- Worktop of a free-standing cart that carries a robot arm. It is also ballast: under 45 kg, the cart may tip when the arm brakes.
- Datum: centre of the top face, front towards −y.
- Four posts below at (±260, ±260), each with an M8 thread 15 deep.
- The arm's foot, 154 across, is centred at (0, 130). It takes four M8 bolts on a 140 circle at 45°, reaching 10 below the top face, and two 6 mm dowels at x = ±68.
- Five disc holders at (−245, −195), (−175, −195), (4, −30), (78, −110) and (258, 50). Each has M4 screws at (−21, −21) and (21, 21) from its centre, reaching 8 deep.
- An M4 earth lead joins from below at the rear.
- Tilting moment at the foot: about 250 N m.
- A stop button on the right begins at x = 322 and must stay proud of the edge.
- 1,500 a year.

Weight is wanted here, so the top is mild steel plate: 0.6 × 0.6 × 0.02 m × 7,850 = 56.5 kg. At 600 square its edge lies at x = 300, well inside the stop button's head.

The blank is laser cut with 12 mm corner radii, then drilled and tapped. The posts' screws are countersunk, so the surface stays flat for work. The arm's M8 threads go right through the plate. At 250 N m each bolt pulls about 250 / (2 × 0.099) = 1.3 kN, which 10 mm of engaged steel thread carries easily.

The dowel holes are reamed to 5.98, so the pins press in and stay when the arm is lifted off. The M4 threads for the disc holders are blind, 10 deep, which keeps chips and coolant from dripping onto the controller. The earth thread is cut from below. Powder coating protects the steel. It insulates and narrows every hole, so the threads, the dowel holes and a 12 mm circle round the earth thread are masked: coated, they would jam the screws and pins and could cut the table off from earth.

The model, in CadQuery:

```python
"""Table."""

import math
import cadquery as cq

PITCH = {2.5: 0.45, 3: 0.5, 4: 0.7, 5: 0.8, 6: 1, 8: 1.25, 10: 1.5}
TAP_DRILL = {2.5: 2.05, 3: 2.5, 4: 3.3, 5: 4.2, 6: 5, 8: 6.8, 10: 8.5}
CLEAR = {2.5: 2.9, 3: 3.4, 4: 4.5, 5: 5.5, 6: 6.6, 8: 9}
DOWEL_PRESS = 0.02


def polar(radius, angle):
    return radius * math.cos(math.radians(angle)), radius * math.sin(math.radians(angle))


def circle(diameter, count, first=None):
    """Places on a bolt circle; they straddle the x axis unless the first angle is given."""
    return [polar(diameter / 2, (180 / count if first is None else first) + 360 * k / count) for k in range(count)]


BASE_BOLTS = circle(140, 4)
BASE_PIN = 6
BASE_PINS = circle(136, 2, 0)
POST_AT = 260
TABLE_SIDE, TABLE_THICK, TABLE_CORNER, TABLE_THREAD = 600, 20, 12, 10
SUNK_HEAD = {3: 6.72, 8: 17.92}  # ISO 10642
POSTS = [(x * POST_AT, y * POST_AT) for y in (-1, 1) for x in (-1, 1)]
ROBOT_Y = 130
TABLE_EARTH = [(-110, 290)]
NEST_SCREWS = [(-21, -21), (21, 21)]
NESTS = [(-245, -195), (-175, -195), (4, -30), (78, -110), (258, 50)]


def blind(places, m, z0, z1):
    """Tapped holes from z0 to z1, drilled two pitches deeper."""
    end = z1 + math.copysign(2 * PITCH[m], z1 - z0)
    thread = cq.Workplane("XY", origin=(0, 0, z0)).pushPoints(places).circle(m / 2).extrude(z1 - z0)
    drill = cq.Workplane("XY", origin=(0, 0, z0)).pushPoints(places).circle(TAP_DRILL[m] / 2).extrude(end - z0)
    return thread.union(drill)


TABLE_BOLTS, TABLE_PINS = ([(x, y + ROBOT_Y) for x, y in holes] for holes in (BASE_BOLTS, BASE_PINS))
TABLE_NESTS = [(x + u, y + v) for x, y in NESTS for u, v in NEST_SCREWS]

table = (
    cq.Workplane("XY")
    .rect(TABLE_SIDE, TABLE_SIDE)
    .extrude(-TABLE_THICK)
    .edges("|Z")
    .fillet(TABLE_CORNER)
    .pushPoints(POSTS)
    .cskHole(CLEAR[8], SUNK_HEAD[8], 90)
    .pushPoints(TABLE_BOLTS)
    .hole(8)
    .pushPoints(TABLE_PINS)
    .hole(BASE_PIN - DOWEL_PRESS)
    .cut(blind(TABLE_NESTS, 4, 0, -TABLE_THREAD))
    .cut(blind(TABLE_EARTH, 4, -TABLE_THICK, TABLE_THREAD - TABLE_THICK))
)

result = table
```
